- Job: gives a mounting fork something firm to screw to, inside the open end of a plastic gear housing's sleeve.
- Datum: the back of a bearing cup inside the sleeve. The fork's ear lies 17 mm further out, square to the axis.
- The sleeve's bore is 20.2 mm.
- The ear is 2.5 mm thick and takes an M6 × 12 screw on the axis.
- Each housing half has a hole for one M3 × 6 screw, pointing at the axis from opposite sides, 8.5 mm from the datum. Their heads seat 12.5 mm from the axis.
- Load: 120 N across the axis and 110 N along it.
- The arm may be taken off and refitted many times.
- Yearly need: 500.

The space is a plain cylinder, so the part is faced, tapped and parted off 20 mm drawn bar, which slides into the 20.2 mm bore as it comes. It is 17 mm long and fills the gap from cup to ear, so the M6 screw pulls the ear against metal and doesn't squeeze the plastic sleeve.

Stainless 303 cuts freely, needs no plating and keeps its threads through repeated fitting. The M6 thread runs right through; the screw uses 9.5 mm of it.

The two M3 screws enter by 3.5 mm. Their threads are 4.3 mm deep and the drilled holes 5.1 mm, which still leaves 1.9 mm of metal before the M6 thread.

The model, in FreeCAD:

```python
"""Anchor."""

import FreeCAD as App
import Part
from FreeCAD import Vector

WORM_L = 32
PROFILE = 20
LEAD_IN = 0.3
BEARING_W = 5
CUP_FLOOR = 2
CUP_END = WORM_L / 2 + BEARING_W + CUP_FLOOR  # the bearing cup's back, from the sleeve's middle
SLEEVE_END = 40
SLEEVE_SCREW = 31.5
FORK_IN = SLEEVE_END
ANCHOR_L, ANCHOR_TAP, ANCHOR_DRILL = FORK_IN - CUP_END, 4.3, 5.1  # the plug between shoulder housing and fork


def make_anchor():
    """It fills the shoulder sleeve's front end, from the bearing cup at z = 0 to the fork's ear."""
    anchor = Part.makeCylinder(PROFILE / 2, ANCHOR_L)
    rim = [e for e in anchor.Edges if e.BoundBox.ZMin > ANCHOR_L - 0.01]
    anchor = anchor.makeChamfer(LEAD_IN, rim)
    anchor = anchor.cut(Part.makeCylinder(3, ANCHOR_L + 2, Vector(0, 0, -1)))  # M6 through
    for s in (1, -1):  # M3 from each half of the housing
        for radius, depth in ((1.5, ANCHOR_TAP), (1.25, ANCHOR_DRILL)):
            bottom = Vector(s * (PROFILE / 2 - depth), 0, SLEEVE_SCREW - CUP_END)
            anchor = anchor.cut(Part.makeCylinder(radius, depth + 1, bottom, Vector(s, 0, 0)))
    return anchor


result = make_anchor()
Part.show(result)
```
